Three geared shafts in a wooden automaton need support at exact centres, the two cam shafts at their rear ends and the idler at its front end, and a fourth shaft ends in the same plane. One unit a kit, 5,000 kits a year.

Origin: the right cam shaft; x right, z up.
- Cam shafts, 8 mm journals: (0, 0) and (-54, 0).
- Idler shaft, 5 mm: (37.4, 11).
- Rock shaft, 5 mm: (-27, 55.5).
- Below: two stacked 3 mm plates, top face at z -35, with slots for 4 mm tabs at x -70, -30, 19 and 42.
- Above: a 3 mm plate, underside at z 63, with a slot for a 4 mm tab at x -27.

Pegs sweep past at x 47.8 and beyond. Plates turn 1.5 mm in front, and gears 2.5 mm behind.

With the drive jammed, expect about 50 N at a cam shaft and 30 N at the idler. The beech shafts swell 1.7% in summer. No glue.

Gear centres are what matter here, so all four holes belong in one piece, cut in one pass: 3 mm plywood by laser. The centres of 54 mm and 39 mm then don't depend on how well the builder presses the kit together.

The holes are 0.3 mm over their journals. An 8 mm journal swells by 0.14 mm, so it still turns.

A 7 mm bar joins the cam shafts, with bosses of 8 mm radius round their holes. That leaves 3.85 mm of wood beside each hole, and 50 N over both sides is about 2 MPa. The idler's hole sits in a larger round, cut off straight at x 45.5 to clear the pegs by 2.3 mm.

Four legs and a low sill on the left carry the load down. The tabs are 6 mm long and pass through both lower plates. A single 7 mm post rises to the rock shaft and the upper plate.

The model, in CadQuery:

```python
"""Bridge. Holds the three meshing shafts at their centre distances, and the rock shaft's rear end.

Drawn flat, as seen from the front, with height along y. The right cam shaft, the brief's origin, is at (0, 48) here.
"""

from math import sqrt
import cadquery as cq

PLY = 3
RUN = 0.3  # play in running holes
THIN_SHAFT = 5
THICK_SHAFT = 8
SHORT_TAB = 4
LENGTH = 200
HEIGHT = 120
END_X = LENGTH / 2
FLOOR_Z = 7
TOP_PLATE_Z = 111
FLOOR_TOP = FLOOR_Z + PLY
MODULE = 2
TRANSFER_TEETH = 12
CAM_TEETH = 27
AXLE_Z = 59
CAM_Z = 48
CAM_X = (-MODULE * CAM_TEETH, 0)
CAM_AXES = [(x, CAM_Z) for x in CAM_X]
TRANSFER_X = sqrt((MODULE * (CAM_TEETH + TRANSFER_TEETH) / 2) ** 2 - (AXLE_Z - CAM_Z) ** 2)
ROCKER_X, ROCKER_Z = sum(CAM_X) / 2, 103.5
EYE_R = 6
BOSS_R = 8
BRIDGE_LEG_X, BRIDGE_TAB_X, BRIDGE_BAR = (CAM_X[0], -8, 19, 42), (-70, -30, 19, 42), 7
BRIDGE_SILL = (-80, -4.5, 23)  # left, right, top
GUARD_AT, GUARD_R = (43, 53), 16.5


def patch(left, right, bottom, top):
    return (
        cq.Workplane("XY")
        .moveTo((left + right) / 2, (bottom + top) / 2)
        .rect(right - left, top - bottom)
        .extrude(PLY)
    )


foot_z = FLOOR_TOP + PLY
bridge = (
    cq.Workplane("XY")
    .pushPoints([GUARD_AT])
    .circle(GUARD_R)
    .extrude(PLY)
    .cut(patch(BRIDGE_LEG_X[-1] + BRIDGE_BAR / 2, END_X, 0, HEIGHT))  # room for the pegs
    .union(patch(CAM_X[0], BRIDGE_LEG_X[-1], CAM_Z - BRIDGE_BAR / 2, CAM_Z + BRIDGE_BAR / 2))
)
for x in BRIDGE_LEG_X:
    bridge = bridge.union(patch(x - BRIDGE_BAR / 2, x + BRIDGE_BAR / 2, foot_z, CAM_Z))

bridge = (
    bridge.union(patch(BRIDGE_SILL[0], BRIDGE_SILL[1], foot_z, BRIDGE_SILL[2]))
    .union(patch(ROCKER_X - BRIDGE_BAR / 2, ROCKER_X + BRIDGE_BAR / 2, CAM_Z, TOP_PLATE_Z))
    # tabs
    .pushPoints([(x, FLOOR_TOP) for x in BRIDGE_TAB_X])
    .rect(SHORT_TAB, 2 * PLY)
    .extrude(PLY)
    .pushPoints([(ROCKER_X, TOP_PLATE_Z + PLY / 2)])
    .rect(SHORT_TAB, PLY)
    .extrude(PLY)
    # bosses
    .pushPoints(CAM_AXES)
    .circle(BOSS_R)
    .extrude(PLY)
    .pushPoints([(ROCKER_X, ROCKER_Z)])
    .circle(EYE_R)
    .extrude(PLY)
    # running holes
    .pushPoints(CAM_AXES)
    .circle((THICK_SHAFT + RUN) / 2)
    .cutBlind(PLY)
    .pushPoints([(ROCKER_X, ROCKER_Z), (TRANSFER_X, AXLE_Z)])
    .circle((THIN_SHAFT + RUN) / 2)
    .cutBlind(PLY)
)

result = bridge
```
